The dust bin of a robot vacuum ends in the robot's round tail. You design the band along its lower edge, which also backs the button that releases the bin.

Datum: floor under the robot's centre; y rearward, z up; radii about the centre.

- Bin shell, PC: a flange, z 20.2 to 22.2, from the shell's wall at radius 136 out to radius 140. It is missing within 25.5 mm of the middle, where a catch works; 5 mm posts rise from it at (±60, 124.8).
- Fascia above: lower edge at z 27, inner radius 150.5.
- Side panels: the tail is free from 39.3 to 140.7 degrees.
- Chassis rim: radius 143.4, beyond x ±98, up to z 69.
- Release button at (0, 144.2): its underside, at z 43.5, must stop after 2.5 mm. Its spring, 4 mm across, needs a seat at z 38.

A hard thumb presses with 40 N. 100,000 a year.

Two jobs meet here: a clean lower edge, and a firm stop under a thumb.

The band is ABS, moulded as one curved section. It starts at the flange's edge, sweeps out and up to radius 150.3, and ends in a tongue at z 31, 0.2 mm inside the fascia, so the seam shows no gap. Its ends are notched round the chassis rim.

Four ledges, 1.5 mm thick, lie on top of the flange, clear of the posts and the catch. They set the height and are welded to the shell, which ABS and PC allow.

In the middle a post rises to z 41, exactly 2.5 mm under the button, and is the stop. A 4.3 mm hole in its top seats the spring at z 38; a thinner one below cores the post.

The thumb acts midway between ledges 54 mm apart: 40 × 54 / 4 = 540 N mm. The band's upright, 1.7 x 9 mm, alone would see 24 MPa.

The part in FreeCAD (millimetres):

```python
"""Bin trim."""

from math import cos, radians, sin, tan

import FreeCAD as App
import Part
from FreeCAD import Vector

WALL = 2
DRAFT = 0.6
DECK = 69
RIM_R = 143.4
RIM_Z = 20
PANEL_END = 39
BAY = [(85.8, 61.5), (91.8, 97), (98, 102)]
RUNNER_Z = 20.2
BIN_R = 136
BIN_FLANGE_R = 140
SKIRT_Z = 27
FASCIA_SCREW = (60, 124.8)
RELEASE_Y, RELEASE_TRAVEL, RELEASE_SEAT, RELEASE_ROOF, RELEASE_COIL = 144.2, 2.5, 38, 69.2, (4, 0.4)
GUIDE_FOOT = 45


def section(points):
    """A closed outline; a point with a third item "arc" is the middle of an arc between its neighbours."""
    edges = []
    for before, here, after in zip(points[-1:] + points, points, points[1:] + points[:1]):
        a, b, c = [Vector(p[0], 0, p[1]) for p in (before, here, after)]
        if len(here) == 3:
            edges.append(Part.Arc(a, b, c).toShape())
        elif len(after) == 2:
            edges.append(Part.LineSegment(b, c).toShape())
    return Part.Face(Part.Wire(edges))


def turned(points, start=0, sweep=360):
    """An (r, z) section revolved about an upright axis."""
    solid = section(points).revolve(Vector(0, 0, 0), Vector(0, 0, 1), sweep)
    return solid.rotated(Vector(0, 0, 0), Vector(0, 0, 1), start)


def both(solid):
    return [solid, solid.mirror(Vector(0, 0, 0), Vector(1, 0, 0))]


def release_cone(d, z0, z1, taper=0.55):
    """A disc on the release button's axis at z0, drawn out to z1; it widens on the way by the taper."""
    height = abs(z1 - z0)
    direction = Vector(0, 0, 1 if z1 > z0 else -1)
    return Part.makeCone(d / 2, d / 2 + height * tan(radians(taper)), height, Vector(0, RELEASE_Y, z0), direction)


def tail_end(widest):
    """What the side panel takes from the trim, its face drafted both ways from this height."""
    angle = radians(PANEL_END + 0.3)
    along = Vector(cos(angle), sin(angle), 0)
    across = Vector(-sin(angle), cos(angle), 0)
    low, high = RIM_Z - 1, DECK
    slope = tan(radians(DRAFT))
    outline = [(-60, low), ((widest - low) * slope, low), (0, widest), ((high - widest) * slope, high), (-60, high)]
    points = [along * 120 + across * s + Vector(0, 0, z) for s, z in outline]
    return Part.Face(Part.makePolygon(points + points[:1])).extrude(along * 80)


def trim_curve(t):
    """The trim's section, t inside its skin: it runs round the shell's flange, and its tongue lies inside the fascia."""
    return [(BIN_FLANGE_R, RIM_Z + 1.1 * t), (145 - 0.4 * t, RIM_Z + 1.1 * t), (148.6 - 0.75 * t, 22.4 + 0.65 * t, "arc"), (150.3 - 0.9 * t, SKIRT_Z), (150.25 - 0.8 * t, SKIRT_Z + 4)]


ledge_z = RUNNER_Z + WALL
trim = turned(trim_curve(0) + trim_curve(WALL)[::-1], 20, 140)
for end in both(tail_end(SKIRT_Z)):
    trim = trim.cut(end)

bay_x = BAY[2][0] - 0.6
rim = Part.makeCylinder(RIM_R + 0.9, 24 - (RIM_Z - 1), Vector(0, 0, RIM_Z - 1))
rim = rim.common(Part.makeBox(140 - bay_x, 140, 24 - (RIM_Z - 1), Vector(bay_x, 0, RIM_Z - 1)))
for side in both(rim):
    trim = trim.cut(side)

# ledges lie on the shell's flange, set the trim's height and bear the thumb; they are welded from above, and their energy directors have melted away
ledge = turned([(BIN_R + 0.4, ledge_z), (BIN_FLANGE_R + 2, ledge_z), (BIN_FLANGE_R + 1.9, ledge_z + 1.5), (BIN_R + 0.5, ledge_z + 1.5)], 30, 60)
added = []
for x0, x1 in ((27, FASCIA_SCREW[0] - 5), (FASCIA_SCREW[0] + 5, 88)):
    added += both(ledge.common(Part.makeBox(x1 - x0, 150, SKIRT_Z - RIM_Z, Vector(x0, 0, RIM_Z))))

# cup of the release button's spring, which is also its stop
cup = release_cone(6.8, GUIDE_FOOT - 1.5 - RELEASE_TRAVEL, RIM_Z)
added.append(cup.common(turned([*trim_curve(1), (150, DECK), (BIN_FLANGE_R, DECK)], 70, 40)))
trim = trim.multiFuse(added).removeSplitter()
trim = trim.cut(release_cone(RELEASE_COIL[0] + 0.3, RELEASE_SEAT, RELEASE_ROOF))
trim = trim.cut(release_cone(2.8, RIM_Z + 3, RELEASE_SEAT))

result = trim.removeSplitter()
Part.show(result)
```
